Along each side of a benchtop lab robot runs a ledge on which the swing-up hood comes to rest. One design should serve both sides: 200 a year.

Measure x outward from the side wall, y back from the front face, z up from the bench, in mm.

- The wall is flat up to z 104, then rounds inward with a 4 mm radius and ends at z 108. A plate flush with the flat part continues to z 114. This seam, y 0 to 388, must be covered, since spills run over the plate's edge.
- The wall offers M4 threads at y 24, 136, 248 and 360, z 96.
- A rubber bumper, 10 across, is glued on at x 19.5, y 5, with its foot at z 111.
- A magnet in the hood, 10 across, stops at x 9, y 5, with its face at z 113. It must pull the hood down with 10 N.

The machine's width leaves 42 mm beside the wall. Everything is wiped with 70% ethanol.

The magnet settles the material. Stainless 430 is magnetic and stands ethanol; 304 would give almost no pull. I fold an angle from 2 mm sheet and polish it.

The upper leg is 25 mm wide. The bend's outer radius takes the first 4 mm, so the magnet, from 4 to 14 mm, faces flat steel across a 2 mm gap. The bumper covers 14.5 to 24.5 mm and just fits inside the edge.

The other leg hangs outside the wall from z 111 to 89. It lies flat on 15 mm of the wall, up to z 104. Its bend starts at z 107, 1 mm below the seam, so it does not touch the plate's edge: the gap is 0.1 mm at z 108 and 4 mm at z 111. Silicone behind the leg alone would leave the seam open to spills. Once the plate is on, a bead of neutral silicone must therefore fill this groove up to the ledge's top, from y 0 to 388.

Four 4.5 mm holes stand 112 mm apart, symmetrical about the middle of the length. Turned end for end, the same piece therefore fits the other side. With the rear end flush at y 388, that symmetry makes it 392 mm long, so it stands 4 mm past the front.

The part in CadQuery (millimetres):

```python
"""Ledge. Its origin lies on the wall's outer face, at y 192 and z 111."""

import cadquery as cq

CLEAR = {2.5: 2.9, 3: 3.4, 4: 4.5, 5: 5.5, 6: 6.6}  # ISO 273 clearance holes


def grid(firsts, seconds):
    return [(a, b) for a in firsts for b in seconds]


def row(middle, pitch, count):
    return [middle + pitch * (k - (count - 1) / 2) for k in range(count)]


SHEET = 2
LEDGE_Z = 111
LEDGE_Y, LEDGE_L, LEDGE_W = 192, 392, 25
LEDGE_SCREWS = grid(row(LEDGE_Y, 112, 4), [96])


def moved(spots, *middles):
    return [(m[0] + a, m[1] + b) for m in middles for a, b in spots]


# Folded sheet, with an inner radius of one thickness
ledge = (
    cq.Workplane("XZ")
    .moveTo(0, -22)
    .lineTo(0, -2 * SHEET)
    .tangentArcPoint((2 * SHEET, 2 * SHEET))
    .lineTo(LEDGE_W, 0)
    .lineTo(LEDGE_W, -SHEET)
    .lineTo(2 * SHEET, -SHEET)
    .tangentArcPoint((-SHEET, -SHEET))
    .lineTo(SHEET, -22)
    .close()
    .extrude(LEDGE_L / 2, both=True)
)

screw_holes = (
    cq.Workplane("YZ")
    .pushPoints(moved(LEDGE_SCREWS, (-LEDGE_Y, -LEDGE_Z)))
    .circle(CLEAR[4] / 2)
    .extrude(SHEET)
)

result = ledge.cut(screw_holes)
```
